A round circuit board with an angle sensor must sit centred over a magnet at the back of a motor. Its support is the part to design. Datum: the motor's rear face z = 0, z to the rear, angles from x towards y.

- Rear face: bore 20 mm on the axis, 3 mm deep, with a bearing spring behind it; hole 2.5 mm across and 2 mm deep at y = 18; M3 threads at x = ±26
- Board: 40 mm across, 1.6 mm thick, front side at z = 19.1, components towards the motor; three 2.2 x 8 mm tapping screws at radius 16.8, at 30°, 150° and 255°
- Magnet and holder: 15 mm across, turning, up to z = 17; the support is passed over them
- Above z = 5.5, wires circle at a radius of 24.5 mm
- The sensor should lie within 0.25 mm of the axis
- About 100 °C; 10,000 a year

Centring decides the form. A pilot 19.88 mm across sits in the bore, and the cup's mouth takes the board with 0.25 mm of play. Together they let the board stray by 0.06 + 0.125 = 0.19 mm. Of the 0.25 mm asked, that leaves 0.06 mm for the sensor's place on the board and for the tolerances of board and moulding, which may not be enough. So fit boards to the first supports and, before these go on the motor, measure through the opening in the floor how far the sensor lies from the pilot's centre, with the board pushed to each side in turn. The pilot's play adds 0.06 mm, so if the distance is over 0.19 mm, the mould's core that forms the mouth must be ground smaller, but only so far that the largest board still goes in. The pilot is 2 mm long, so it stays clear of the bearing spring.

I mould it in glass-filled PBT, which keeps its size in damp air better than nylon and stands 100 °C. The cup's wall is 1.6 to 2 mm thick and stays inside the wires.

Three posts carry the board at z = 19.1. They are joined to the wall for stiffness and cored from below, so the plastic sinks less. Where they meet the wall it is still about 4 mm thick, so a shallow sink mark may show on the cup's outside, where nothing bears. Each has a pilot hole 7 mm deep for its tapping screw.

Two ears 2 mm thick reach the M3 threads and stay under the wires. A small tapered peg enters the hole at y = 18 and sets the angle. The opening in the floor is about 16 mm, just enough to pass the magnet's holder.

CAD program (FreeCAD, mm):

```python
"""Encoder base. A cup that centres the board over the magnet; it stands on the motor's rear face, z = 0."""

import FreeCAD as App
import Part
from FreeCAD import Vector
from math import hypot, radians, tan

LEAD_IN = 0.5
ROOT_R = 0.6
CLEAR = {3: 3.4, 4: 4.5, 6: 6.6}
TAPPING_PILOT = 1.8
TAPPING_DEPTH = 7
FLANGE_T = 9.5
HOUSING_L = 81.5
HOUSING_END = FLANGE_T + HOUSING_L
SHIELD_T = 6.6
SHIELD_END = HOUSING_END + SHIELD_T
PILOT_D = 20
STUD_R = 26
PEG_R, PEG_HOLE, PEG_DEPTH = 18, 2.5, 2  # a peg clocks the encoder base
TAIL_Z = 101
CARRIER_L = 13
TARGET_T = 2.5
TARGET_SINK = 2
SENSOR_GAP = 1
SENSOR_H = 1.2
TARGET_Z = TAIL_Z + CARRIER_L - TARGET_SINK
BOARD_D, BOARD_T, BOARD_Z = 40, 1.6, TARGET_Z + TARGET_T + SENSOR_GAP + SENSOR_H
BOARD_SCREW_R, BOARD_SCREW_ANGLES = 16.8, (30, 150, 255)  # uneven, so that the board goes in one way only
BASE_WALL, BASE_H, BASE_POST, BASE_EAR, BASE_PILOT_H = 2, BOARD_Z - SHIELD_END, 4.4, 8, 2
PILOT_PLAY, BOARD_PLAY = 0.12, 0.25


def lean(height, angle):
    return height * tan(radians(angle))


def board_posts(shape):
    """Copies of a shape, moved from the origin to each of the board's screws."""
    moved = shape.translated(Vector(BOARD_SCREW_R, 0, 0))
    return [moved.rotated(Vector(0, 0, 0), Vector(0, 0, 1), angle) for angle in BOARD_SCREW_ANGLES]


top, pilot = BASE_H + BOARD_T, (PILOT_D - PILOT_PLAY) / 2
mouth = (BOARD_D + BOARD_PLAY) / 2
inner, outer = mouth - lean(top - BASE_WALL, 0.55), mouth + BASE_WALL - 0.4


def is_root(edge):
    """True for the inside corners of the cup: around the floor, and where the posts meet the wall."""
    centre = edge.CenterOfMass
    r = hypot(centre.x, centre.y)
    if abs(centre.z - BASE_WALL) < 0.01:
        return r < mouth
    ends_at_post_top = abs(max(v.Z for v in edge.Vertexes) - BASE_H) < 0.01
    return inner < r < mouth and BASE_WALL < centre.z < BASE_H - 1 and ends_at_post_top


# ears
ear = BASE_EAR / 2
ears = Part.Wire([
    Part.LineSegment(Vector(-STUD_R, -ear, 0), Vector(STUD_R, -ear, 0)).toShape(),
    Part.Arc(Vector(STUD_R, -ear, 0), Vector(STUD_R + ear, 0, 0), Vector(STUD_R, ear, 0)).toShape(),
    Part.LineSegment(Vector(STUD_R, ear, 0), Vector(-STUD_R, ear, 0)).toShape(),
    Part.Arc(Vector(-STUD_R, ear, 0), Vector(-STUD_R - ear, 0, 0), Vector(-STUD_R, -ear, 0)).toShape(),
])
base = Part.Face(ears).extrude(Vector(0, 0, BASE_WALL))

# cup, pilot and peg
base = base.fuse([
    Part.makeCone(outer + lean(top, 0.55), outer, top),
    Part.makeCylinder(pilot, BASE_PILOT_H - LEAD_IN, Vector(0, 0, LEAD_IN - BASE_PILOT_H)),
    Part.makeCone(pilot - LEAD_IN, pilot, LEAD_IN, Vector(0, 0, -BASE_PILOT_H)),
    Part.makeCone((PEG_HOLE - PILOT_PLAY) / 2 - 0.1, (PEG_HOLE - PILOT_PLAY) / 2, PEG_DEPTH - 0.5,
                  Vector(0, PEG_R, 0.5 - PEG_DEPTH)),
]).removeSplitter()
base = base.cut(Part.makeCone(inner, mouth, top - BASE_WALL, Vector(0, 0, BASE_WALL)))

# board posts: a round nose, and a rib that runs into the wall
post_h = BASE_H - BASE_WALL
foot = BASE_POST / 2 + 0.2
head = foot - lean(post_h, 0.55)
nose = Part.makeCone(foot, head, post_h, Vector(0, 0, BASE_WALL), Vector(0, 0, 1), 180)
nose.rotate(Vector(0, 0, 0), Vector(0, 0, 1), 90)
rib = Part.Face(Part.makePolygon([
    Vector(0, -foot, BASE_WALL),
    Vector(0, foot, BASE_WALL),
    Vector(0, head, BASE_H),
    Vector(0, -head, BASE_H),
    Vector(0, -foot, BASE_WALL),
])).extrude(Vector(mouth + 0.8 - BOARD_SCREW_R, 0, 0))
post = nose.fuse(rib).removeSplitter()
base = base.fuse(board_posts(post)).removeSplitter()
base = base.makeFillet(ROOT_R, [e for e in base.Edges if is_root(e)])

# bore, stud holes and board screws
holes = [Part.makeCone(pilot - BASE_WALL, pilot - BASE_WALL + 0.1, 2 * BASE_WALL, Vector(0, 0, -BASE_WALL))]
for x in (-STUD_R, STUD_R):
    holes.append(Part.makeCylinder(CLEAR[3] / 2, BASE_WALL + 2, Vector(x, 0, -1)))
holes += board_posts(Part.makeCone(1.4, 1.2, BASE_H - TAPPING_DEPTH - BASE_WALL))
holes += board_posts(Part.makeCylinder(TAPPING_PILOT / 2, TAPPING_DEPTH, Vector(0, 0, BASE_H - TAPPING_DEPTH)))

result = base.cut(holes).removeSplitter()
Part.show(result)
```
